Please design the closure for the open ends of the main girders in a woodworking machine's welded base. One design should serve two hollow sections. Both are 200 mm wide and 300 mm high outside. One has 8 mm walls and 12 mm outside corner radii, the other 6 mm walls and 9 mm radii.

Take the middle of the girder's end face as datum. Other steelwork lies against the girders' sides, so nothing may stand out past the 200 x 300 outline, weld included.

The closure carries no machine load. It keeps wood dust out of the girder for the machine's life. It goes on during welding, so hot air must be able to leave the girder, and any condensation should run out at the bottom. The frame is painted afterwards. We need 1,200 a year.

With no load to carry, this can be a flat plate, laser cut from 5 mm S235 so that it welds to the girder without trouble. No bending or machining is needed.

It lies on the end face and measures 192 x 292 mm. That leaves a 4 mm step all round, where a fillet weld fits without growing past the girder's sides. The plate still laps the 8 mm wall by 4 mm and the 6 mm wall by 2 mm, so one size closes both sections. Its corners have an 8 mm radius, which keeps the step even round the 12 mm corner of the heavier girder.

A notch lies in the middle of the plate's lower edge, 8 mm wide and 10 mm high, and the weld stops at either side of it. It lets hot air out during welding and condensation out afterwards. The laser cuts it with the outline.

The notch is open from the girder's floor to 6 mm above it in the heavier section and 8 mm in the lighter one, so it drains both. A plain 6.6 mm hole, 130 mm below the middle, would let the hot air out too, but condensation would have to stand 9 to 11 mm deep before any ran out.

The part in build123d (millimetres):

```python
"""Girder cap."""

from functools import cache
from build123d import *

RAIL_GIRDER = (200, 300, 8)
CAP_T = 5
NOTCH = (8, 10)  # width and height; the weld stops at either side
CUT = Mode.SUBTRACT


def pad(size, radius=5):
    """A plate with round corners, centred on the origin."""
    with BuildSketch() as face:
        RectangleRounded(*size[:2], radius)
    extrude(face.sketch, amount=size[2])


def make_cap(section):
    """Closes the end of a hollow section, short of its edge by half a wall for the weld; the notch vents and drains it."""
    with BuildPart() as part:
        pad((section[0] - section[2], section[1] - section[2], CAP_T), section[2])
        with Locations((0, (section[2] - section[1]) / 2)):
            Box(NOTCH[0], 2 * NOTCH[1], 2 * CAP_T, mode=CUT)
    return part.part


@cache
def make_girder_cap():
    return make_cap(RAIL_GIRDER)


result = make_girder_cap()
```
